- Holds three live pins and an earth blade in the male end of a 230 V blind-cable adapter, and seals against the mating half.
- Datum: face of the housing's neck; heights from the pin row, in mm.
- Mating nose: 18.8 wide, from -7.1 to +3.2, reaching 13.3 deep when locked; keyed by two top channels, a square corner and two lower keyways. Round its root is a soft 2.4 gasket, whose free surface then lies 1.7 deep. About 50 N is available to squeeze it.
- Pins: 2 across, pitch 6.5, from behind; collars 4.2 across, 2 long, front 15.3 deep.
- Blade: 14 x 1 at -4.5, from the front; shoulder 14.3 deep, tang 6 wide.
- Neck: seat 22.4 wide, -11.3 to +7.6, 4.7 deep; beyond it 21.6 wide, with a catching edge 23.6 deep. Resin is poured behind.
- Outdoors, IP54, -20 to +70 °C. Yearly need: 30,000.

With only 50 N for the seal, a flat face would hardly dent the gasket. I put a bead 0.8 mm wide and 1.1 mm high round the well. Its crest lies 1.1 mm deep, so it presses 0.6 mm into the 2.4 mm gasket, 25%.

The well is 0.2 mm larger than the nose all round. Its floor lies 14.3 mm behind the neck's face, which leaves 1 mm beyond the nose's tip. Ridges in it match the channels and keyways, so a reversed nose can't enter.

Behind the floor, one block surrounds the collars and the blade's tang. Small ribs grip the collars until the resin has set. Pin and blade are 3.0 mm apart in air.

The piece is injection moulded in flame-retardant, glass-filled PBT, with the well on the core and 0.6° of draft. Two snap arms hold it in the neck. They are short, and a 0.4 mm deflection gives 1.5 x 1.0 x 0.4 / 8.5², or 0.8% strain, which this plastic takes once.

The part in build123d (millimetres):

```python
"""Plug insert. The neck's face is at x = 69.5, with depth running toward -x; the pin row is at z = 13.8, with z up."""

from math import radians, tan
from build123d import *

STEP_X = 46
DRAFT = 1
CORE_DRAFT = 0.6
PLAY = 0.1
SOCKET_X = -66.5
PLUG_X = 69.5
NECK_Z = 1.4
SOCKET_SEAT, SOCKET_THROAT = (20.2, 4.4, 20.7), (19.4, 4.9, 19.7)
PLUG_SEAT, PLUG_THROAT, SEAT_R = (22.4, 2.5, 21.4), (21.6, 3.1, 20.3), 1.6
NOSE_L, NOSE_W, NOSE_Z, NOSE_TOP = 14, 18.8, 6.7, 17
PITCH, POLE_Z = 6.5, 13.8
POLE_YS = (-PITCH, 0, PITCH)  # neutral, up, down
CHANNEL_TOP, CHANNEL_FLOOR, CHANNEL_Z, LOBE_R = 2.4, 0.8, 13.2, 1.6
KEYWAY_Y = 6.8
KEYWAY_W = 1.6
KEYWAY_H = 0.9
MATE_GAP, SQUEEZED_T = 0.7, 1.8  # between the necks, and of the gasket, when locked
BEAD_W = 0.8
BEAD_H = 1.1
BEAD_DRAFT = 8
WELL_PLAY = 0.2
WELL_WALL = 1
FACE_X, WELL_X = PLUG_X + MATE_GAP - SQUEEZED_T - BEAD_H, PLUG_X - NOSE_L - 0.3
FLANGE_T = 2.5
FLOOR_T = 4
BORE_D = 4.3
GRIP_D = 4.12
GRIP_W = 0.5
HOLDER_Z = 7
GATE_W = 4
GATE_SINK = 0.5
LATCH_Z, LATCH_H, LATCH_TIP, BARB, BARB_L, BARB_H = 8.6, 3.6, 0.8, 0.4, 2, 2.8
COLLAR_L = 2
PIN_D = 2
PIN_ROOT = 1
BLADE_T = 1
BLADE_Z = 9.3
TANG_W = 6


def slope(angle):
    return tan(radians(angle))


def across(x):
    """The plane across the product at x; a sketch on it is drawn in (y, z)."""
    return Plane.YZ.offset(x)


def window(width, bottom, top, radius=1.2, grow=0):
    with BuildSketch() as sketch:
        with Locations((0, (bottom + top) / 2)):
            RectangleRounded(width + 2 * grow, top - bottom + 2 * grow, radius + grow)
    return sketch.sketch


def rounded(corners):
    """A polygon from (x, y, corner radius)."""
    with BuildSketch() as sketch:
        with BuildLine():
            Polyline([corner[:2] for corner in corners], close=True)
        make_face()
        for x, y, radius in corners:
            if radius:
                fillet(sketch.vertices().sort_by_distance((x, y, 0))[0], radius)
    return sketch.sketch


def bulkhead_x(z):
    return STEP_X - (z - NECK_Z) * slope(DRAFT)


BORES = ((SOCKET_X, SOCKET_SEAT, FLANGE_T, SOCKET_THROAT), (PLUG_X, PLUG_SEAT, PLUG_X - FACE_X + FLANGE_T, PLUG_THROAT))


def nose_outline(grow=0, channel_z=CHANNEL_Z):
    """STAK 3 key: three lobes, of which the first has a square corner."""
    half, top, bottom = NOSE_W / 2 + grow, NOSE_TOP + grow, NOSE_Z - grow
    wide = CHANNEL_TOP / 2 - grow
    narrow = wide - (CHANNEL_TOP - CHANNEL_FLOOR) / 2 * (NOSE_TOP - channel_z) / (NOSE_TOP - CHANNEL_Z)
    corners = [(-half, bottom, 0.3), (half, bottom, 0.3), (half, top, LOBE_R)]
    for y in (PITCH / 2, -PITCH / 2):
        corners += [(y + wide, top, LOBE_R), (y + narrow, channel_z, 0.4), (y - narrow, channel_z, 0.4), (y - wide, top, LOBE_R)]
    return rounded(corners + [(-half, top, 0.3)])


BARB_X = bulkhead_x(LATCH_Z + BARB_H / 2) - PLAY


def latches(root_x, bore):
    """Two arms whose barbs snap out behind the shell's end wall."""
    x, _, depth, (width, _, _) = bore
    out = x / abs(x)
    edge = width / 2 - (abs(x) - depth - BARB_X) * slope(CORE_DRAFT)
    length = abs(root_x) - BARB_X + BARB_L
    root_t = LATCH_TIP + 2 * length * slope(CORE_DRAFT)
    with BuildPart() as arms:
        with BuildSketch(across(root_x)), Locations((edge - 2 * PLAY - root_t / 2, LATCH_Z)):
            Rectangle(root_t, LATCH_H)
        extrude(amount=-out * length, taper=CORE_DRAFT)
        with BuildSketch(Plane((out * BARB_X, edge, LATCH_Z))):
            add(rounded([(0, BARB, 0), (0, -0.6, 0), (-out * BARB_L, -0.6, 0), (-out * 0.3, BARB, 0)]))
        extrude(amount=BARB_H / 2, both=True)
        mirror(about=Plane.XZ)
    return arms.part


def gate_pocket(x, seat):
    """Keeps the gate's stub on a flange's rim clear of the seat."""
    with BuildPart() as pocket, Locations((x, 0, seat[2])):
        Box(FLANGE_T, GATE_W, 2 * GATE_SINK)
    return pocket.part


def poles(d):
    with BuildSketch() as sketch, Locations([(y, POLE_Z) for y in POLE_YS]):
        Circle(d / 2)
    return sketch.sketch


def collar_seats():
    """Clearance bores, each with six crush ribs that grip a contact's collar until the resin has set."""
    with BuildSketch() as sketch:
        add(poles(BORE_D))
        with Locations([(y, POLE_Z) for y in POLE_YS]), PolarLocations(BORE_D / 2, 6, 30):
            Rectangle(GRIP_W, GRIP_W, mode=Mode.SUBTRACT)
        add(poles(GRIP_D))
    return sketch.sketch


def keyways(grow=0):
    with BuildSketch() as sketch, Locations((KEYWAY_Y, NOSE_Z), (-KEYWAY_Y, NOSE_Z)):
        RectangleRounded(KEYWAY_W + 2 * grow, 2 * (KEYWAY_H + grow), 0.3)
    return sketch.sketch


floor, back = WELL_X - PIN_ROOT, WELL_X - FLOOR_T
with BuildPart() as insert:
    with BuildSketch(across(FACE_X)):
        add(window(*PLUG_SEAT, radius=SEAT_R, grow=-PLAY))
    extrude(amount=-FLANGE_T, taper=CORE_DRAFT)
    with BuildSketch(across(FACE_X)):
        add(window(NOSE_W, NOSE_Z, NOSE_TOP, radius=0.2, grow=WELL_PLAY + WELL_WALL))
    extrude(amount=floor - FACE_X, taper=CORE_DRAFT)
    with BuildSketch(across(floor)):  # one block round the collars and the blade's tang
        add(window(2 * PITCH - 1, HOLDER_Z, POLE_Z, radius=0.6))
        with Locations((0, POLE_Z)):
            SlotCenterToCenter(2 * PITCH, BORE_D + 3)
    extrude(amount=back - floor, taper=CORE_DRAFT)
    with BuildSketch(across(FACE_X)):  # a narrow bead squeezes the mate's gasket with about 50 N
        add(window(NOSE_W, NOSE_Z, NOSE_TOP, radius=0.2, grow=WELL_PLAY + PLAY + BEAD_W))
        add(window(NOSE_W, NOSE_Z, NOSE_TOP, radius=0.2, grow=WELL_PLAY + PLAY), mode=Mode.SUBTRACT)
    extrude(amount=BEAD_H, taper=BEAD_DRAFT)
    add(latches(floor, BORES[1]))
    add(gate_pocket(FACE_X, PLUG_SEAT), mode=Mode.SUBTRACT)
    with BuildSketch(across(FACE_X)):  # STAS 3 well, with keys for the nose's channels and keyways
        add(nose_outline(WELL_PLAY, CHANNEL_Z + 1.3))
        add(keyways(-WELL_PLAY - NOSE_L * slope(CORE_DRAFT)), mode=Mode.SUBTRACT)
    extrude(amount=WELL_X - FACE_X, taper=CORE_DRAFT, mode=Mode.SUBTRACT)
    with BuildSketch(across(WELL_X)):
        add(poles(PIN_D + PLAY))
        with Locations((0, BLADE_Z)):
            Rectangle(TANG_W + PLAY, BLADE_T + PLAY)
    extrude(amount=-FLOOR_T, mode=Mode.SUBTRACT)
    for x, bores in ((floor, collar_seats()), (floor - COLLAR_L, poles(BORE_D))):
        with BuildSketch(across(x)):
            add(bores)
        extrude(amount=back - x, mode=Mode.SUBTRACT)

result = insert.part
```
